The front half of a toy dinosaur's torso meets a rear half at x = 0 (x runs backward, heights start 1 mm above the floor), where two 1.7 mm screws arrive 5 mm each side of the middle at height 33.3, out of tubes that end at x = -5. On that seam it shares the seats of two arm pegs (4 mm, with 5.6 mm flanges and a 4 x 1 mm O-ring on each, at height 42.9), two 8.2 mm foot hubs (height 19.3), a 2.2 mm lead sleeve and the 9 mm neck, whose 11.4 mm flange at 49.75 to 51.25 carries the head; a gear case 17 mm wide rises through the floor and grips it between rails at 13.35 and 14.95, its motor ends 9.3 mm right of the middle at x = -4.1 and height 23.8, and a cell bay reaches forward to x = -2. The 42 g robot falls 0.75 m, and 200,000 are needed a year.

All the round seats lie on the seam, so each half can carry half of every hole. The part then draws straight forward from the mould with no slides, which suits injection moulding at this volume. I use ABS for impact, with a 1.3 mm wall. The floor lies between 13.5 and 14.8, which leaves 0.15 mm to each rail of the gear case.

Two 3.7 mm bosses start at x = -4 and so enter the rear half's tubes by 1 mm, which lines the halves up before the screws bite in 1.35 mm pilots. A rib stands 0.1 to 0.2 mm clear of the motor's end at 9.3 mm, as its draft leans it away, and keeps the motor in its seat. The pads behind the shoulders are cut back to clear the cell bay by 0.2 mm. The neck's lower hole is 2 mm, so it grips the 2.2 mm sleeve. The armour plates and chest ring stand 0.3 mm proud as styling.

CAD program (CadQuery, mm):

```python
"""Torso front."""

import math
import cadquery as cq

WALL = 1.3
DRAFT = 1
SCREW_PILOT = 1.35
BOSS_D = 3.7
PLAY = 0.2
RING_CORD, RING_SQUEEZE, RING_GROOVE = 1, 0.2, 1.4  # a greased O-ring on each peg that is posed by hand gives its friction
RING_ROOM = RING_CORD * (1 - RING_SQUEEZE)
SCREW_FLOOR = 1.4
NECK_Z, NECK_D, NECK_BORE, NECK_FLANGE_D, NECK_FLANGE_Z, NECK_FLANGE_T = 47.2, 9, 6.4, 11.4, 49.75, 1.5
TORSO_BOTTOM = 13.5
TORSO = [(12, 10.3, 12, 12.6), (17, 12.3, 14, 13.5), (22, 14, 15, 14.1), (27, 15.1, 15.2, 14.3), (32, 15.6, 14.9, 14.3), (37, 15.4, 14.1, 14), (42, 14.4, 12.7, 13.2), (48, 12.3, 10.4, 11.5)]
CHEST_FULL, BACK_FULL = 2.1, 2.6  # 2 is an ellipse
RELIEF = 0.3  # how far the armour plates and the chest ring stand proud
CHEST_Z, CHEST_D, CHEST_HUB_D, CHEST_GROOVE, CHEST_SEGMENTS = 35.2, 15.6, 8.2, 0.6, 4
YOKE = [(5.6, 49), (6.6, 44, 8), (11.6, 39, 8), (17, 37.4), (17, 49)]  # y, z
TRUNKS_FRONT = [(0, 25.2), (10, 25.6, 7), (13.4, 29.5, 6), (15.5, 34), (15.5, 10), (0, 10)]
TRUNKS_BACK = [(0, 25.8), (12, 25.8, 2), (15.5, 33.6), (15.5, 10), (0, 10)]
SHOULDER_Z, SHOULDER_OUT, SHOULDER_D = 42.9, 14.7, 9
LR44_D, LR44_H = 11.6, 5.4
BAY = (5, 33.3)
BAY_WALL = 1.1
TORSO_SCREW_Y, TORSO_SCREW_X = 5, -2.6  # in front of the cells
DOOR_SEAT = 9.3
CONTACT_T = 0.2
TONGUE_L = 6
TONGUE_R = 0.8
TONGUE_ANGLE = 17
TONGUE_REACH = CONTACT_T + TONGUE_R * (1 - math.cos(math.radians(TONGUE_ANGLE))) + TONGUE_L * math.sin(math.radians(TONGUE_ANGLE))
ARM_IN = 14.8
ARM_PEG_D = 4
ARM_FLANGE_D = 5.6
ARM_FLANGE_OUT = 11.5
PIVOT_Z = 19.3
FOOT_HUB_D = 8.2
MODULE = 0.3
PINION_TEETH = 8
WHEEL_TEETH = 28
GEAR_CLEAR = 0.04
CENTRES = MODULE * (PINION_TEETH + WHEEL_TEETH) / 2 - GEAR_CLEAR  # under load the gears take up their play; the contact ratio is then 1.2, and over 1 at all tolerances
AXLE = (5, 6)
TRAIN_ANGLES = [90, 105, 145, 128]  # from each shaft to the next, from the axle up to the motor
SHAFTS = [AXLE]
for angle in TRAIN_ANGLES:
    SHAFTS.append((SHAFTS[-1][0] + CENTRES * math.cos(math.radians(angle)), SHAFTS[-1][1] + CENTRES * math.sin(math.radians(angle))))
MOTOR_L = 12
MOTOR_Y = -2.7
CASE = [(0.2, 1.35, 4.6), (9.8, 1.35, 4.6), (9.8, 17.6, 6), (-1.9, 28.1, 3), (-8.3, 28.1, 3.5), (-8.3, 22, 3), (-5.7, 18.6, 3), (-5.7, 12.2, 1.5), (0.2, 10, 1.5)]  # its inside
CASE_WALL = 1
CASE_OUT = 8.5
SLEEVE_GRIP = 2


def side(out=0, at=(0, 0)):
    """The plane that far out on the left, with x and z as its axes and its origin at at."""
    return cq.Plane(origin=(at[0], -out, at[1]), xDir=(1, 0, 0), normal=(0, -1, 0))


def across(x=0, at=(0, 0)):
    """The plane across the robot at x, with y and z as its axes; it faces backward."""
    return cq.Plane(origin=(x, *at), xDir=(0, 1, 0), normal=(1, 0, 0))


def outline(plane, corners):
    """A closed wire on the plane through the corners, each with its radius."""
    spots, runs = [cq.Vector(c[0], c[1]) for c in corners], []
    for k, corner in enumerate(corners):
        spot = spots[k]
        if len(corner) > 2:
            come, go = (spot - spots[k - 1]).normalized(), (spots[(k + 1) % len(spots)] - spot).normalized()
            turn = come.getAngle(go)
            reach, sag = corner[2] * math.tan(turn / 2), corner[2] * (1 / math.cos(turn / 2) - 1)
            runs.append([spot - come * reach, spot + (go - come).normalized() * sag, spot + go * reach])
        else:
            runs.append([spot])
    start = runs[-1][-1]
    wire = cq.Workplane(plane).moveTo(start.x, start.y)
    for run in runs:
        wire = wire.lineTo(run[0].x, run[0].y)
        if len(run) == 3:
            wire = wire.threePointArc(run[1], run[2])
    return wire.close()


def oblong(u0, u1, v0, v1):
    return [(u0, v0), (u1, v0), (u1, v1), (u0, v1)]


def both_sides(corners):
    """An outline that is symmetric about its second axis, from its one half."""
    return [c for c in corners if c[0]] + [(-c[0], *c[1:]) for c in corners[::-1] if c[0]]


def pad(plane, corners, depth, draft=DRAFT):
    """An extrusion that narrows by its draft away from the plane, either way."""
    return outline(plane, corners).extrude(depth, taper=draft)


def turned(plane, corners):
    """A round body about the plane's normal, from an outline of radii and heights."""
    section = cq.Plane(origin=plane.origin, xDir=plane.xDir, normal=plane.yDir * -1)
    return outline(section, corners).revolve(360, (0, 0, 0), (0, 1, 0))


def peg(plane, d, length, draft=DRAFT):
    """A boss, pin or hole of diameter d on the plane; it narrows by its draft."""
    tip = d / 2 - abs(length) * math.tan(math.radians(draft))
    return turned(plane, [(0, 0), (d / 2, 0), (tip, length), (0, length)])


def bore(plane, d, length, draft=DRAFT):
    """Like peg, but d is its small end, on the plane."""
    return peg(plane, d, length, -draft)


def ring_seat(plane, d, length, wide=RING_ROOM, deep=RING_GROOVE):
    """The hole for a peg of diameter d, with the recess for its O-ring at the mouth."""
    seat, hole = d / 2 + wide, (d + PLAY) / 2
    return turned(plane, [(0, -1), (seat, -1), (seat, deep), (hole, deep), (hole, length), (0, length)])


def arch(plane, half, high, full):
    """Half a section, closed by its chord: 2 x half wide, leaning in by the draft. full: 2 is an ellipse, 4 nearly square."""
    lean, spots = 0.025 * high, []
    for k in range(13):
        c, s = math.cos(k * math.pi / 12), abs(math.sin(k * math.pi / 12))
        r = (abs(c) ** full + s ** full) ** (-1 / full)
        spots.append(cq.Vector((half - min(lean, half / 4) * r * s) * r * c, high * r * s))
    ways = [cq.Vector(-min(lean, half / 4), way * high) * (math.pi / 12) for way in (1, -1)]
    return cq.Workplane(plane).spline(spots, tangents=ways, parameters=list(range(13)), scale=False).close().val()


def torso_skin(way, wall=0.0):
    """The front (way -1) or rear (1) half of the torso's egg, less wall."""
    sections = [arch(cq.Plane(origin=(0, 0, z), xDir=(0, -way, 0), normal=(0, 0, 1)), wide - wall, (back if way > 0 else chest) - wall, BACK_FULL if way > 0 else CHEST_FULL)
                for z, chest, back, wide in TORSO]
    return cq.Workplane(obj=cq.Solid.makeLoft(sections))


def torso_height(way, wall=0.0):
    """What lies between the torso's flat top and bottom."""
    return pad(across(), oblong(-20, 20, TORSO_BOTTOM + wall, NECK_Z - wall), 35 * way, 0.7)


def torso_room(way, wall):
    return torso_skin(way, wall).intersect(torso_height(way, wall))


def shoulder_plane(s, depth=0):
    """The inner face of the left (s -1) or right arm's hub, or depth further in; it looks into the torso."""
    return cq.Plane(origin=(0, s * (ARM_IN - depth), SHOULDER_Z), xDir=(1, 0, 0), normal=(0, -s, 0))


def torso_openings(way):
    """Neck bore with its grip for the leads, holes for the shoulders and the feet's hubs on the seam, and the floor's opening for the gear case."""
    case_end = max(way * x for x, z, *_ in CASE if z < PIVOT_Z) + CASE_WALL + 0.05
    neck = [(0, NECK_Z - 2), (SLEEVE_GRIP / 2, NECK_Z - 2), (SLEEVE_GRIP / 2, NECK_Z - 0.1), (NECK_BORE / 2, NECK_Z + 0.1), (NECK_BORE / 2, NECK_Z + 5), (0, NECK_Z + 5)]
    tools = [turned(cq.Plane.XY(), neck), pad(across(), oblong(-CASE_OUT - 0.2, CASE_OUT + 0.2, TORSO_BOTTOM - 1, TORSO_BOTTOM + 4), way * case_end, 0.7)]
    for s in (-1, 1):
        tools += [peg(side(s * 9, (0, PIVOT_Z)), FOOT_HUB_D + 2 * PLAY, s * 7, 0), peg(shoulder_plane(s, ARM_IN - ARM_FLANGE_OUT - 0.1), ARM_FLANGE_D + 0.3, 2.6, 0),
                  ring_seat(shoulder_plane(s), ARM_PEG_D, 4)]
    return tools


def chest_ring():
    """The segments round the badge on the chest."""
    plane = across(-8, (0, CHEST_Z))
    grooves = cq.Workplane(plane).polarArray(CHEST_D / 2, 180 / CHEST_SEGMENTS, 360, CHEST_SEGMENTS).rect(CHEST_D / 2, CHEST_GROOVE).extrude(-12)
    return cq.Workplane(plane).circle(CHEST_D / 2).circle(CHEST_HUB_D / 2 + CHEST_GROOVE).extrude(-12).cut(grooves)


def torso_shell(way):
    """What both halves of the torso share: armour plates, shoulders and neck."""
    half_space = cq.Workplane("XY", origin=(20 * way, 0, 0)).box(40, 60, 60, centered=(True, True, False))
    plates = [pad(across(), [(s * y, *rest) for y, *rest in YOKE], 20 * way, 0) for s in (-1, 1)]
    plates.append(pad(across(), both_sides(TRUNKS_BACK if way > 0 else TRUNKS_FRONT), 20 * way, 0))
    if way < 0:
        plates += [chest_ring(), peg(across(-8, (0, CHEST_Z)), CHEST_HUB_D, -12, 0)]
    spigot, flange, top = NECK_D / 2, NECK_FLANGE_D / 2, NECK_FLANGE_Z + NECK_FLANGE_T
    shell = torso_skin(way)
    for plate in plates:
        shell = shell.union(torso_skin(way, -RELIEF).intersect(plate))
    shell = shell.intersect(torso_height(way)).cut(torso_room(way, WALL))
    for s in (-1, 1):
        boss = turned(side(0, (0, SHOULDER_Z)), [(0, s * 10.8), (SHOULDER_D / 2 + 0.3, s * 10.8), (SHOULDER_D / 2, s * (SHOULDER_OUT - 0.2), 0.5), (0, s * SHOULDER_OUT)])
        shell = shell.union(boss.intersect(pad(across(), oblong(-20, 20, 30, NECK_Z - 0.1), 20 * way, 0.7)))
        web = pad(across(12 * way), oblong(s * 10.5, s * 16, SHOULDER_Z - SHOULDER_D / 2 - 0.6, NECK_Z), -13 * way, 0.7)
        shell = shell.union(web.intersect(torso_room(way, WALL / 2)))
    neck = turned(cq.Plane.XY(), [(0, NECK_Z - 0.5), (spigot, NECK_Z - 0.5), (spigot, NECK_FLANGE_Z), (flange, NECK_FLANGE_Z + 0.05), (flange, top - 0.05), (0, top + 0.2)])
    return shell.union(neck.intersect(half_space))


def bay(wall, half, rim):
    """A trough for the cells, from its round floor back to rim."""
    x, z = BAY
    radius = LR44_D / 2 + 0.1 + wall
    corners = [(rim, z - radius - 0.1), (x - radius, z - radius + 0.02, radius - 0.1), (x - radius, z + radius - 0.02, radius - 0.1), (rim, z + radius + 0.1)]
    return pad(side(-15), corners, 30, 0).intersect(pad(across(rim), oblong(-half - 0.15, half + 0.15, 20, 45), -15, 0.7))


def bay_body(wall):
    """The cell bay and its contact channels from outside, wall thick."""
    return bay(wall, 1.5 * LR44_H + TONGUE_REACH + wall + 0.1, DOOR_SEAT + 2)


end = TORSO_SCREW_X - SCREW_FLOOR
front = torso_shell(-1)
motor_x, motor_z = SHAFTS[4]
motor_stop = pad(across(-14), oblong(MOTOR_Y + MOTOR_L, 15, motor_z - 2.5, motor_z - 1), motor_x + 15)
front = front.union(motor_stop.intersect(torso_skin(-1, WALL / 2)))  # keeps the motor in its seat
for y in (-TORSO_SCREW_Y, TORSO_SCREW_Y):
    front = front.union(bore(across(end, (y, BAY[1])), BOSS_D, -13, 0.6).intersect(torso_skin(-1, WALL / 2)))
    front = front.cut(peg(across(end, (y, BAY[1])), SCREW_PILOT, -8, 0))
front = front.cut(bay_body(BAY_WALL + PLAY))  # the cell bay reaches past the seam, under the shoulders
for opening in torso_openings(-1):
    front = front.cut(opening)

result = front
```
